This part lies on top of a vacuum pump's stator. It closes the gas passages there, cools the stator and the inverter above it, and guides a relief valve.

Datum: the stator's front edge on its centreline, z up from its flat top.
- Stator: openings within x ±17, y 18 to 139.5; M6 threads at x ±30, y 27 and 133.5.
- Valve at x 0, y 127.5: its 5.8 mm stem reaches z 8 when shut and lifts 4 mm; its 12 mm spring bears on the underside.
- Inverter box on top: M4 screws at x −40 and 66, y 14 and 102. Power module, 62 × 34, centred at x 8, y 70: M4 screws 26.5 either side.
- Water: 1 L/min, 35 °C, 7 bar, through two R1/8 elbows on the left edge.

Room: x ±90, y −1 to 147, 20 mm high. 1,500 a year.

Water, gas and electronics all meet in this one plate, so I keep it solid and drill the waterways. It is 164 × 146.5 × 16 mm, milled from 6061 plate.

Two galleries run in from the left edge at y 45 and 115, one on each side of the power module. They are 8.8 mm across near their threaded mouths and 7 mm further in. A third, at x 45, joins them and is plugged at the front. The water thus passes round three sides of the module. The galleries lie at mid-height and leave 4.5 mm of metal toward the gas, or 3 mm over the seal groove.

One groove, 2.7 wide and 1.5 deep, runs round all the openings and squeezes a 2 mm cord by 25%. The M6 heads sink into counterbores, so the inverter box lies flat.

The valve's guide is a blind 6 mm reamed hole, 12.5 deep. The stem needs 12 at full lift, and a blind hole can't leak upward.

CAD program (FreeCAD, mm):

```python
"""Cold plate. Closes the upper transfer ports, guides the overflow poppet and cools stator and power module; z = 0 lies on the stator."""

import math
import FreeCAD as App
import Part
from FreeCAD import Vector

PUMP_Y = 156
GROOVES = {2: (2.7, 1.5), 2.5: (3.3, 1.9), 3: (4, 2.3)}  # cord: width and depth
BOX_TAP = (4, 10)
COOLER_X, COOLER_T, COOLER_R, GALLERY_D, GALLERY_X = 82, 16, 4, 7, 45
COLD_PLATE_L = 146.5
COLD_GALLERY_Y = (45, 115)
COLD_PLATE_SCREWS = [(x, y) for x in (-30, 30) for y in (27, 133.5)]
COLD_SEAL, LOWER_SEAL = (-21, 21, 6, 142.8), (-21, 21, 5, 187)
PIPE_D, PIPE_PITCH, PIPE_DEPTH = 9.728, 0.907, 9.5  # G1/8 and R1/8
STEM_D = 6
OVERFLOW_Y = 127.5
BOX_SCREWS = [(x, PUMP_Y + y) for x in (-40, 66) for y in (14, 102)]
POWER_MODULE = (8, PUMP_Y + 70)
MODULE_SCREW_X = 26.5
MODULE_SCREWS = [(POWER_MODULE[0] + s * MODULE_SCREW_X, POWER_MODULE[1]) for s in (-1, 1)]
X, Y, Z = Vector(1, 0, 0), Vector(0, 1, 0), Vector(0, 0, 1)
PITCH = {3: 0.5, 4: 0.7, 5: 0.8, 6: 1, 8: 1.25, 10: 1.5, PIPE_D: PIPE_PITCH}
CLEAR = {3: 3.4, 4: 4.5, 5: 5.5, 6: 6.6, 8: 9}
COUNTERBORE = (11, 6.5)  # for M6
DRILL_POINT, JIG_POINT = (math.tan(math.radians(90 - angle / 2)) for angle in (140, 118))


def rounded_block(u0, u1, v0, v1, r, height):
    """A block on z = 0 with rounded upright edges."""
    box = Part.makeBox(u1 - u0, v1 - v0, height, Vector(u0, v0, 0))
    return box.makeFillet(r, [e for e in box.Edges if e.BoundBox.ZLength > height / 2])


def turned(point, way, *profile):
    """Revolves a half section of (radius, depth) about the line from point along way."""
    across = Y if abs(way.x) > 0.99 else X
    points = [point + across * r + way * z for r, z in profile]
    return Part.Face(Part.makePolygon(points + points[:1])).revolve(point, way, 360)


def tap_drill(m):
    return round(m - PITCH[m], 1)


def tap(m, depth, point, way):
    """Blind tapped hole: the thread at its major diameter, the core hole three pitches deeper."""
    core, floor = tap_drill(m) / 2, depth + 3 * PITCH[m]
    return turned(point, way, (0, 0), (m / 2, 0), (m / 2, depth), (core, depth), (core, floor), (0, floor + core * DRILL_POINT))


def ream(d, depth, point, way):
    """Blind reamed hole; the drill goes a little deeper."""
    pilot, floor = d / 2 - 0.1, depth + 0.6
    return turned(point, way, (0, 0), (d / 2, 0), (d / 2, depth), (pilot, depth), (pilot, floor), (0, floor + pilot * DRILL_POINT))


def grown(sizes, by):
    u0, u1, v0, v1 = sizes
    return u0 - by, u1 + by, v0 - by, v1 + by


LOOP_R = 7  # corners of the O-rings that lie in a rectangle


def loop_groove(sizes):
    """Groove for a 2 mm cord round a rectangle, upwards from z = 0."""
    wide, deep = GROOVES[2]
    outer = rounded_block(*grown(sizes, wide / 2), LOOP_R + wide / 2, deep)
    inner = rounded_block(*grown(sizes, -wide / 2), LOOP_R - wide / 2, deep)
    return outer.cut(inner)


COLD_PLATE_TAPS = [(x, y - PUMP_Y) for x, y in BOX_SCREWS + MODULE_SCREWS]
OVERFLOW_GUIDE = 12.5


def plate_galleries(ports, front):
    """Mouth, way, depth and core hole's depth of two drillings from the left edge, and of the one from the front that joins them."""
    past, short_of_seal = GALLERY_D / 2 + 1, COOLER_X + LOWER_SEAL[0] - 7
    long = ports[1] + past - front
    galleries = [(Vector(-COOLER_X, y, COOLER_T / 2), X, COOLER_X + GALLERY_X + past, short_of_seal) for y in ports]
    return galleries + [(Vector(GALLERY_X, front, COOLER_T / 2), Y, long, long // 2)]


def stepped_galleries(ports, front=0):
    """The mouth's core hole runs on for part of each drilling."""
    thread, wide, narrow = PIPE_D / 2, tap_drill(PIPE_D) / 2, GALLERY_D / 2
    return [
        turned(
            mouth, way,
            (0, 0), (thread, 0), (thread, PIPE_DEPTH),
            (wide, PIPE_DEPTH), (wide, core),
            (narrow, core + (wide - narrow) * DRILL_POINT), (narrow, depth),
            (0, depth + narrow * JIG_POINT),
        )
        for mouth, way, depth, core in plate_galleries(ports, front)
    ]


plate = rounded_block(-COOLER_X, COOLER_X, 0, COLD_PLATE_L, COOLER_R, COOLER_T)
plate = plate.cut(loop_groove(COLD_SEAL))
plate = plate.cut(ream(STEM_D, OVERFLOW_GUIDE, Vector(0, OVERFLOW_Y, 0), Z))
for x, y in COLD_PLATE_SCREWS:
    plate = plate.cut(Part.makeCylinder(CLEAR[6] / 2, COOLER_T, Vector(x, y, 0)))
    plate = plate.cut(Part.makeCylinder(COUNTERBORE[0] / 2, COUNTERBORE[1], Vector(x, y, COOLER_T - COUNTERBORE[1])))
for gallery in stepped_galleries(COLD_GALLERY_Y):
    plate = plate.cut(gallery)
for x, y in COLD_PLATE_TAPS:
    plate = plate.cut(tap(*BOX_TAP, Vector(x, y, COOLER_T), -Z))

result = plate
Part.show(result)
```
